The idler roller of a small conveyor turns on a fixed axle, but the sheet cheeks that hold the axle have 13 mm holes. We need a piece for each cheek that carries the axle and keeps the roller in the middle.

Take the cheek's outer face as datum. The cheek is 2.5 mm thick. The axle is 5.98 mm in diameter. At the front it has a head 10 mm across and 1.5 mm high, which should not stand proud. At the rear a clip 11 mm across needs something to bear on, level with the outer face. Inside, the roller's ball bearing begins 4.25 mm from the datum; only its inner ring, 8.2 mm across, may be touched.

The cords load the axle with about 80 N, shared by both cheeks. The axle doesn't rotate. The room is dry. One piece must fit both sides, 1,200 a year.

Nothing turns in this piece, so plastic is enough: 40 N on a 6 mm bore with 2.4 mm of bearing length is 2.8 MPa, which acetal carries easily. It is turned and parted from rod.

The spigot is 12.95 mm across, a sliding fit in the cheek. A 16 mm flange, 1 mm thick, lies inside the cheek and keeps the bush from sliding out through the hole. From the flange an 8 mm nose stands up 0.4 mm. It meets the inner ring only and leaves 0.35 mm of play to the bearing.

A recess 10.2 mm across and 1.5 mm deep sinks the axle's head flush. At the rear the same recess stays empty, and the 11 mm clip bears on the rim around it. That rim contact is only 0.4 mm wide, which is the price of one shape for both sides. It is enough because the clip carries no cord load.

The model, in CadQuery:

```python
"""Axle bush."""

import cadquery as cq

LEAD_IN = 0.3
THICK = 2.5
BEARING_BORE = 6
BEARING_D = 13
AXLE_HEAD_D = 10
AXLE_HEAD_H = 1.5
SPACER_D, SPACER_RECESS_D = BEARING_D - 0.05, AXLE_HEAD_D + 0.2
SPACER_FLANGE_D, SPACER_FLANGE_T, SPACER_NOSE_D, SPACER_NOSE_H = 16, 1, 8, 0.4

result = (
    cq.Workplane("XY")
    .circle(SPACER_D / 2)
    .extrude(THICK)
    .faces("<Z")
    .chamfer(LEAD_IN)
    .union(cq.Workplane("XY", origin=(0, 0, THICK)).circle(SPACER_FLANGE_D / 2).extrude(SPACER_FLANGE_T))
    .union(
        cq.Workplane("XY", origin=(0, 0, THICK + SPACER_FLANGE_T))
        .circle(SPACER_NOSE_D / 2)
        .extrude(SPACER_NOSE_H)
    )
    .cut(cq.Workplane("XY").circle(SPACER_RECESS_D / 2).extrude(AXLE_HEAD_H))
    .cut(cq.Workplane("XY").circle(BEARING_BORE / 2).extrude(THICK + SPACER_FLANGE_T + SPACER_NOSE_H))
)
```
